This middle section of a servo motor's frame carries the wound stator, 110.18 mm across and 50 long, which starts 12.5 behind the front joint face, and passes its 18 Nm on at up to 100 °C; 20,000 are needed a year. The stator's coil former, 104 across, reaches 12 further forward than those 50. The neighbouring sections stand 75 apart and are crosses, 125 over the arms and 80 across each arm, with registers 5.5 deep, of 111 in front and 115 behind, and slip holes for 3 mm dowels at (58.5, -5) in front and (59, 13.5) behind, measured from the axis. Four M6 screws run past the stator at (-56.5, 29) and every quarter turn from there, M8 flange screws on a 130 circle at 45° need channels 16 wide to 2.5 behind the front face, and both joints must keep out dust and splashes.

Apart from the short M8 channels, nothing in the cross has to change along its length, so I extrude it in 6063-T6, saw it and turn both ends. The stator's seat is bored to 110, which leaves up to 0.18 mm of shrink and needs no lock screw; a step down to 105 stops the stack at 12.5 and clears the coil former by 0.5 all round.

The coves leave 4.9 mm of wall round the seat. Each arm has two hollows right through it, behind an outer wall of 2.3, and the M6 screws run in four of them, outside the seals.

Spigots 5 long enter the registers with 0.04 play, each with a groove for a 1.5 mm O-ring. Behind the rear groove only 1.35 mm of metal is left, but the stack ends 12.5 before the rear face and doesn't load it. The M8 channels run out in round ends in the coves.

CAD program (build123d, mm):

```python
"""Stator housing."""

import functools
import math
from build123d import *

HOUSING_X = 36
REAR_X = 111
HOUSING_L = REAR_X - HOUSING_X
BODY, ARM, COVE_R, EDGE_R = 125, 80, 8, 3
SEAM = 0.5  # chamfer on each side of a joint
FLANGE_T = 10.5
BOLT_CIRCLE = 130
HEAD_ROOM_D, HEAD_ROOM_L = 16, 28  # each cove is deepened for an ISO 4762 M8 up to 30 long, on an ISO 7092 washer
REGISTER_D = 115
FRONT_REGISTER_D = 111
SPIGOT_PLAY = 0.04
SPIGOT_L = 5
GLAND_FROM, GLAND_W, GLAND_DEPTH = 1.2, 2, 1.15
LEAD_IN = 0.5
DOWEL_D = 3
DOWEL_L = 10
DOWEL_AT = (59, 13.5)
FRONT_DOWEL_AT = (58.5, -5)


def windmill(x, y):
    """Four places, a quarter turn apart."""
    return [(x, y), (-y, x), (-x, -y), (y, -x)]


LOBE_WALL = 2.3
LOBE_INNER = 59.5
LOBE_FROM = 17
LOBE_CORNER = (53, 34.6)  # beside the flange bolts the hollow's corner is cut off, from this x to this y
TIE_LOBES, BRAKE_LOBES = ([(turn, hand) for turn in (0, 90, 180, 270)] for hand in (-1, 1))
DRILL_POINT = 140
STACK_X = 48.5
STATOR_D = 110
HOUSING_BORE = 105
UP = (Align.CENTER, Align.CENTER, Align.MIN)
DOWN = (Align.CENTER, Align.CENTER, Align.MAX)


def tan(degrees):
    return math.tan(math.radians(degrees))


def polar(radius, degrees):
    return radius * math.cos(math.radians(degrees)), radius * math.sin(math.radians(degrees))


def turned(point, degrees):
    """A point of the plane, turned about the origin."""
    c, s = polar(1, degrees)
    return (point[0] * c - point[1] * s, point[0] * s + point[1] * c, *point[2:])


def outline(corners, plane=Plane.XY):
    """A face through corners (x, y) or (x, y, radius)."""
    points = [c[:2] for c in corners]
    if sum(a[0] * b[1] - a[1] * b[0] for a, b in zip(points, points[1:] + points[:1])) < 0:
        points.reverse()
    with BuildSketch(plane) as sketch:
        Polygon(*points, align=None)
        for corner in corners:
            if len(corner) > 2 and corner[2]:
                fillet(sketch.vertices().sort_by_distance((*corner[:2], 0))[0], corner[2])
    return sketch.sketch


def section(corners):
    """Half a round part's section, from corners (diameter, z) or (diameter, z, radius)."""
    return outline([(c[0] / 2, *c[1:]) for c in corners], Plane.XZ)


def cross_corners(inset=0.0):
    half, arm = BODY / 2 - inset, ARM / 2 - inset
    quarter = [(half, arm, EDGE_R - inset), (arm, arm, COVE_R + inset), (arm, half, EDGE_R - inset)]
    return [turned(corner, 90 * k) for k in range(4) for corner in quarter]


def cross(z, inset=0.0):
    return outline(cross_corners(inset), Plane.XY.offset(z))


def point_length(diameter):
    return diameter / 2 / tan(DRILL_POINT / 2)


@functools.cache
def drilled(diameter, depth):
    """A blind hole that goes down from z = 0."""
    with BuildPart() as hole:
        revolve(section([(0, 1), (diameter, 1), (diameter, -depth), (0, -depth - point_length(diameter))]), Axis.Z)
    return hole.part


def facing(z, spots, way):
    """Places on the face at z, whose outside looks along Z (way 1) or against it (way -1)."""
    return [Location((x, y, z), (0 if way > 0 else 180, 0, 0)) for x, y in spots]


def spigot_path(face, way, bore, size=REGISTER_D):
    """A turned spigot for a register of that size, from the bore of its end to its root."""
    end, outside = face + way * SPIGOT_L, size - SPIGOT_PLAY
    return [(bore, end), (outside - 2 * LEAD_IN, end), (outside, end - way * 2 * LEAD_IN), (outside, face)]


def spigot_cut(face, way, bore, size=REGISTER_D):
    path, beyond = spigot_path(face, way, bore, size), face + way * (SPIGOT_L + 1)
    near, far, outside, floor = face + way * GLAND_FROM, face + way * (GLAND_FROM + GLAND_W), size - SPIGOT_PLAY, size - 2 * GLAND_DEPTH
    gland = [(outside, far), (floor, far), (floor, near), (outside, near)]
    return section([(bore, beyond), *path[:-1], *gland, path[-1], (2 * BODY, face), (2 * BODY, beyond)])


def in_lobe(lobe, spot):
    turn, hand = lobe
    return turned((spot[0], hand * spot[1]), turn)


def lobe_corners(lobe, ease=0.0, start=LOBE_FROM, inner=LOBE_INNER, wall=LOBE_WALL, by_bolt=False):
    """The hollow of one lobe, ease inside its mouth; it keeps off the spigot by two chords."""
    out, side, start, inner = BODY / 2 - wall - ease, ARM / 2 - wall - ease, start + ease, inner + ease
    on_ring = lambda y: (math.sqrt((inner + 0.2) ** 2 - y**2), y)
    end = LOBE_CORNER[1] - ease if by_bolt else side
    corners = [(out, start, 1.4 - ease), (out, side, 2 - ease), *([(LOBE_CORNER[0], side, 2 - ease)] if by_bolt else []),
               (*on_ring(end), 1.6 - ease), (*on_ring((start + end) / 2), 0), (*on_ring(start), 1.4 - ease)]
    return [(*in_lobe(lobe, corner), corner[2]) for corner in corners]


BOLT_SPOTS = windmill(*polar(BOLT_CIRCLE / 2, 45))
STATOR_SEAT, HEAD_ROOM_END = STACK_X - HOUSING_X, FLANGE_T + HEAD_ROOM_L - HOUSING_X
STATOR_SEAT_PATH = [(STATOR_D + 2 * LEAD_IN, HOUSING_L + SPIGOT_L), (STATOR_D, HOUSING_L + SPIGOT_L - 2 * LEAD_IN), (STATOR_D, STATOR_SEAT), (HOUSING_BORE, STATOR_SEAT), (HOUSING_BORE, -SPIGOT_L - 1)]

with BuildPart() as part:
    loft([cross(0, SEAM), cross(SEAM), cross(HOUSING_L - SEAM), cross(HOUSING_L, SEAM)], ruled=True)
    with Locations((0, 0, -SPIGOT_L)):
        Cylinder(REGISTER_D / 2 + 1, HOUSING_L + 2 * SPIGOT_L, align=UP)
    revolve(spigot_cut(0, -1, HOUSING_BORE - 1, FRONT_REGISTER_D), Axis.Z, mode=Mode.SUBTRACT)
    revolve(spigot_cut(HOUSING_L, 1, HOUSING_BORE - 1), Axis.Z, mode=Mode.SUBTRACT)
    revolve(section([(0, STATOR_SEAT_PATH[0][1]), *STATOR_SEAT_PATH, (0, STATOR_SEAT_PATH[-1][1])]), Axis.Z, mode=Mode.SUBTRACT)
    for lobe in TIE_LOBES + BRAKE_LOBES:
        extrude(outline(lobe_corners(lobe, by_bolt=True)), HOUSING_L, dir=(0, 0, 1), mode=Mode.SUBTRACT)
    with Locations(*facing(0, [FRONT_DOWEL_AT], -1), *facing(HOUSING_L, [DOWEL_AT], 1)):
        add(drilled(DOWEL_D, DOWEL_L / 2 + 1), mode=Mode.SUBTRACT)
    # the room for the bolt heads runs out in each cove
    with Locations(*facing(HEAD_ROOM_END, BOLT_SPOTS, 1)):
        Cylinder(HEAD_ROOM_D / 2, HEAD_ROOM_END, align=DOWN, mode=Mode.SUBTRACT)
        Sphere(HEAD_ROOM_D / 2, arc_size1=0, align=UP, mode=Mode.SUBTRACT)

result = part.part
```
